Background: a rover's wheel hangs on a flat swing arm. This part joins the arm to its pivot bushes. Datum: the end nearest the chassis.

- The arm is a 12 mm plate with a 36 mm hole. It lies from 11.5 to 23.5 mm, and its outer face has four M5 threads on a 48 mm circle.
- Two flanged plastic bushes, 23 mm outside, enter 15 mm from either end. The seats for their flanges are 63 mm apart.
- A 20 mm shaft passes right through.
- The wheel stands to one side, so a bump while turning tilts the arm on its pivot with 210 N m, and pushes across it with 650 N.
- Both bushes must line up with each other and stand square to the arm.
- Wet and muddy. 40 are needed yearly.

Alignment decides the shape. A straight 23 mm bore runs the whole 63 mm, so both bushes sit in one cut. The spigot for the arm, 35.97 mm in a 36 mm hole, is turned in the same holding.

A flange 60 mm across and 6 mm thick lies on the arm's outer face, from 23.5 mm, and squares the sleeve to the plate. Four M5 screws pass it on the 48 mm circle. If they alone resisted the tilt, the two far ones would pull over 47 mm: 210/0.047/2 = 2.2 kN each, which M5 holds.

The bush centres are 48 mm apart, so the worse one takes 210/0.048 + 650/2 = 4,700 N, or 16 MPa on 20 × 15 mm.

Aluminium 6061 turns quickly and resists the wet; the wall round the bushes is 6.5 mm.

The part in FreeCAD (millimetres):

```python
"""Pivot sleeve."""

import math
import FreeCAD as App
import Part
from FreeCAD import Vector

LEAD = 0.5  # lead-in chamfer on turned ends and bores
CLEAR = {3: 3.4, 4: 4.5, 5: 5.5, 6: 6.6, 8: 9}  # clearance holes, ISO 273
ARM_X, ARM_T = 140, 12
SLEEVE_D, SLEEVE_L, SLEEVE_X, SLEEVE_BORE = 36, 63, 128.5, 23
SLEEVE_FLANGE_D, SLEEVE_FLANGE_T, SLEEVE_BOLT_R, SLEEVE_BOLTS = 60, 6, 24, 4
SLEEVE_OUTSIDE = [(SLEEVE_D - 0.03, ARM_X + ARM_T - SLEEVE_X), (SLEEVE_FLANGE_D, SLEEVE_FLANGE_T), (SLEEVE_D, SLEEVE_X + SLEEVE_L - ARM_X - ARM_T - SLEEVE_FLANGE_T)]


def stepped(steps, outward):
    """Corners (r, z) along a list of (diameter, length), with a lead-in on every edge that stands out."""
    points, z = [], 0
    for k, (d, long) in enumerate(steps):
        for end, other, way in ((z, k - 1, 1), (z + long, k + 1, -1)):
            rise = outward * (d - steps[other][0]) / 2 if 0 <= other < len(steps) else math.inf
            lead = min(LEAD, 0.4 * rise) if rise > 0 else 0
            points += [(d / 2 - outward * lead, end), (d / 2, end + way * lead)][::way] if lead else [(d / 2, end)]
        z += long
    return points


def section(outside, inside):
    """Half section of a turned piece about z."""
    corners = stepped(outside, 1) + stepped(inside, -1)[::-1]
    points = [Vector(r, 0, z) for r, z in corners]
    return Part.Face(Part.makePolygon(points + points[:1]))


sleeve = section(SLEEVE_OUTSIDE, [(SLEEVE_BORE, SLEEVE_L)]).revolve(Vector(0, 0, 0), Vector(0, 0, 1), 360)
holes = []
for k in range(SLEEVE_BOLTS):
    angle = math.radians(45 + k * 360 / SLEEVE_BOLTS)
    base = Vector(SLEEVE_BOLT_R * math.cos(angle), SLEEVE_BOLT_R * math.sin(angle), 0)
    holes.append(Part.makeCylinder(CLEAR[5] / 2, SLEEVE_L, base))
sleeve = sleeve.cut(holes)

result = sleeve
Part.show(result)
```
